A servo's power transistors have to shed their heat into the aluminium bottom cover, and nothing live may touch that cover.

- Datum: the floor of the cover's recess, x from its middle. The recess has round ends, of radius 8.5 about x = ±10.
- The transistors' faces are 0.4 mm above the floor, all at x below 8.
- Eight bare motor pins end 0.7 above the floor, in rows at x -15.2 and -7.2.
- Two screw heads, 3.2 across, at (10, ±6.7), come within 0.1 of the floor. Nothing fits beneath them.
- It must stay in place while the cover is turned over and fitted.
- 3,000 a year.

One soft, heat-conducting sheet does both jobs. Silicone 0.5 mm thick is squeezed to 0.4 under the transistors, a fifth of its thickness, so it touches those above it despite small differences in height. Under the motor pins it lies free, with 0.2 mm of air above it.

The outline is round at one end, of radius 8.1 about x = -10.2, and straight at the other. It follows the recess with 0.2 mm to spare at the end and 0.4 at the sides, which is enough to lay it in by hand. The other end is straight, at x = 8.2, because the transistors may lie anywhere below x = 8: a round end that came to x = 8.1 would reach only x = 4.6 at y = ±6.7, and leave the last 3.4 mm without cooling or insulation. Pushed against the recess's round end, the sheet reaches x = 8.0 over its whole width, and stays 0.4 mm clear of the screw heads.

The sheet is self-adhesive, so it stays on the cover. A steel-rule die cuts it in one stroke; there are no holes or notches to clog.

CAD program (build123d, mm):

```python
"""Insulating sheet."""

from collections import namedtuple
from build123d import *

Gear = namedtuple("Gear", "module teeth shift tip_d backlash")
MOTOR_PINION, WHEEL_1 = Gear(0.3, 9, 0.5, 3.5, 0.015), Gear(0.3, 49, -0.5, 15, 0.015)
PINION_3, OUTPUT_WHEEL = Gear(0.5, 11, 0.6, 6.95, 0.012), Gear(0.5, 35, -0.6, 17.9, 0.012)


def centres(pinion, wheel):
    return pinion.module * (pinion.teeth + wheel.teeth) / 2


OUTPUT_X = 10
CENTRE_X = OUTPUT_X - centres(PINION_3, OUTPUT_WHEEL)
MOTOR_X = CENTRE_X - centres(MOTOR_PINION, WHEEL_1)
INSULATOR_T, INSULATOR_R, INSULATOR_END_X = 0.5, 8.1, 8.2  # a thermal pad, squeezed by a fifth between the MOSFETs and the cover


def slab(sketch, z0, z1, mode=Mode.ADD, taper=0):
    """A sketch, extruded from one height to another."""
    return extrude(Pos(0, 0, z0) * sketch, abs(z1 - z0), dir=(0, 0, 1 if z1 > z0 else -1), taper=taper, mode=mode)


def oblong(x0, x1, r):
    """Round at both ends, about two places on the centre line."""
    with BuildSketch() as s:
        with Locations(((x0 + x1) / 2, 0)):
            SlotCenterToCenter(x1 - x0, 2 * r)
    return s.sketch


def insulator_outline():
    """Round at the motor's end; straight at the other, to lie under all the MOSFETs and clear the screw heads."""
    with BuildSketch() as s:
        add(oblong(MOTOR_X, OUTPUT_X, INSULATOR_R))
        with Locations((INSULATOR_END_X, 0)):
            Rectangle(2 * INSULATOR_R, 3 * INSULATOR_R, align=(Align.MIN, Align.CENTER), mode=Mode.SUBTRACT)
    return s.sketch


with BuildPart() as p:
    slab(insulator_outline(), 0, INSULATOR_T)

result = p.part
```
